As an engine cools, a small valve in the radiator cap drops open and lets coolant back in. Its rubber gasket needs a stiff backing, which is this part. Zero is the gasket's underside; sizes in mm.

- Gasket: 15 across, with a sealing ridge 13 across on its upper side.
- Brass stem: 3 in diameter, with its shoulder at zero and a 2.1 spigot below, whose end is spread to 2.8 to hold this part.
- The valve moves in a round well, 17.1 inside. Coolant must pass the edge through at least 12.6 mm².
- Nothing may reach more than 2.0 below zero.
- Hot coolant at 124 kPa pushes up on the ridge's area: 16.5 N.
- Yearly quantity 1,000,000, at the lowest cost.

The disc has to stay flat under 16.5 N, yet be light and cheap. I press it from 0.38 mm brass C260, the stem's own metal family, so the two make no galvanic pair in the coolant.

It is 15 mm across, like the gasket, and its flat top reaches 13.2 mm, just past the ridge's crest at 13 mm. The gap to the well is about 1 mm all round, or 52 mm² of passage, four times what is asked.

The edge is turned down into a rim, which stiffens the thin sheet. It ends 1.8 mm below zero, within the 2.0 mm allowed. Turning it down also keeps the cut edge away from the rubber.

The centre hole is 2.1 mm, for the spigot. The flat round it seats on the stem's shoulder, and the spread end closes over it. Blanking, cupping and a restrike of the 0.5 mm corner make the shape; tumbling removes burrs.

The model, in CadQuery:

```python
"""Vacuum disc."""

import cadquery as cq

BEND_R = 0.5  # inside radius of the restruck corner
VAC_DISC_T, VAC_DISC_D, VAC_DISC_H = 0.38, 15, 1.8
SPIGOT_D = 2.1

r = VAC_DISC_D / 2 - VAC_DISC_T
outer_r = BEND_R + VAC_DISC_T

result = (
    cq.Workplane("XZ")
    .moveTo(SPIGOT_D / 2, -VAC_DISC_T)
    .lineTo(r - BEND_R, -VAC_DISC_T)
    .tangentArcPoint((BEND_R, -BEND_R), relative=True)
    .lineTo(r, -VAC_DISC_H)
    .lineTo(VAC_DISC_D / 2, -VAC_DISC_H)
    .lineTo(VAC_DISC_D / 2, -outer_r)
    .tangentArcPoint((-outer_r, outer_r), relative=True)
    .lineTo(SPIGOT_D / 2, 0)
    .close()
    .revolve(360, (0, 0, 0), (0, 1, 0))
)
```
